A powered footplate hangs in front of a seat column. This arm joins it to the lift carriage inside the column. Datums: the carriage plate's front face, and the underside of the footplate's deck.
- Carriage plate: steel, from 60 below the deck to 119 above it.
- The column's front is 64 forward. Its slot is 24 wide and, with the lift at the top, ends 48 above the deck.
- The footplate has a fork 22 wide, with three M12 bolts 176.5, 221.5 and 266.5 forward and 22 below the deck.
- With the lift right down, the column's floor is 60 below the deck. The arm is the lower stop.
- A cable clip needs an M5 screw 14.5 forward and 53 up.
- A screw drive carries the vertical load. The arm takes 1,300 N m of bending when the legs push on the knee supports, or 600 N m of twist from a step at the plate's side.

Everything here lies in one plane, so the arm is a flat profile cut by laser from 20 mm S235 and welded to the carriage. At 20 mm it passes the slot with 2 mm a side and leaves 1 mm each side in the fork for shims. The cable clip's 5.5 mm hole is too small for the laser in plate this thick, so it is drilled.

Outside the column it is 60 mm deep, from the deck down to the floor stop. Bending gives 1,300 N m / 12,000 mm³ = 108 MPa there, and about 126 MPa at the first bolt hole. Twist is the harder case: 600 N m gives 94 MPa in shear, against a yield of about 130. I accept that, because the slot allows little more thickness.

Inside the column there is height to spare, so the root grows to 168 mm. That spreads the bending along a long weld. The tall part slopes down to deck level 23 mm before the column's front, so it never meets the top of the slot.

The model, in CadQuery:

```python
"""Lift arm, lying flat: forward is -X, up is +Y, and its thickness runs along +Z.

The carriage plate's front face is at X = -168.5, and the underside of the deck at Y = 292.
"""

import cadquery as cq

BASE_TOP = 90
MOUNT_T = 20
HUB_FACE = 72
COLUMN_FRONT = -233
FLOOR_TOP = BASE_TOP + MOUNT_T + HUB_FACE
RAIL_PLATE_Y = -125
RAIL_SINK = 1
BLOCK_H = 30
BLOCK_SINK = 0.5
LIFT_PLATE_T = 15
LIFT_ARM_T = 20
LIFT_PLATE_Y = RAIL_PLATE_Y + RAIL_SINK - BLOCK_H + BLOCK_SINK
LIFT_DOWN = 50
ARM_BOLTS = [(y, 270) for y in (-345, -390, -435)]
CLIP_Y = -183
ARM_CLIP_Z = 345
PLATE_TOP = 300
TREAD_T = 3
DECK_T = 5
DECK_TOP = PLATE_TOP - TREAD_T
DECK_UNDER = DECK_TOP - DECK_T
CLEARANCE = {3: 3.4, 4: 4.5, 5: 5.5, 6: 6.6, 8: 9, 10: 11, 12: 13.5, 16: 17.5}


def outline(*points):
    """A plate with a polygon outline; a third number rounds that corner."""
    plate = cq.Workplane("XY").polyline([p[:2] for p in points]).close().extrude(LIFT_ARM_T)
    for x, y, radius in (p for p in points if len(p) > 2):
        corner = cq.selectors.NearestToPointSelector((x, y, LIFT_ARM_T / 2))
        plate = plate.edges(corner).fillet(radius)
    return plate


root, under, top = LIFT_PLATE_Y - LIFT_PLATE_T, FLOOR_TOP + LIFT_DOWN, DECK_UNDER
arm = (
    outline(
        (root, under),
        (root, 400),
        (root - 16, 400, 6),
        (COLUMN_FRONT + 23, top, 10),
        (ARM_BOLTS[-1][0] - 25, top, 6),
        (ARM_BOLTS[-1][0] - 25, under, 6),
    )
    .faces(">Z")
    .workplane(origin=(0, 0, 0))
    .pushPoints(ARM_BOLTS)
    .hole(CLEARANCE[12])
    .pushPoints([(CLIP_Y, ARM_CLIP_Z)])
    .hole(CLEARANCE[5])
)

result = arm
```
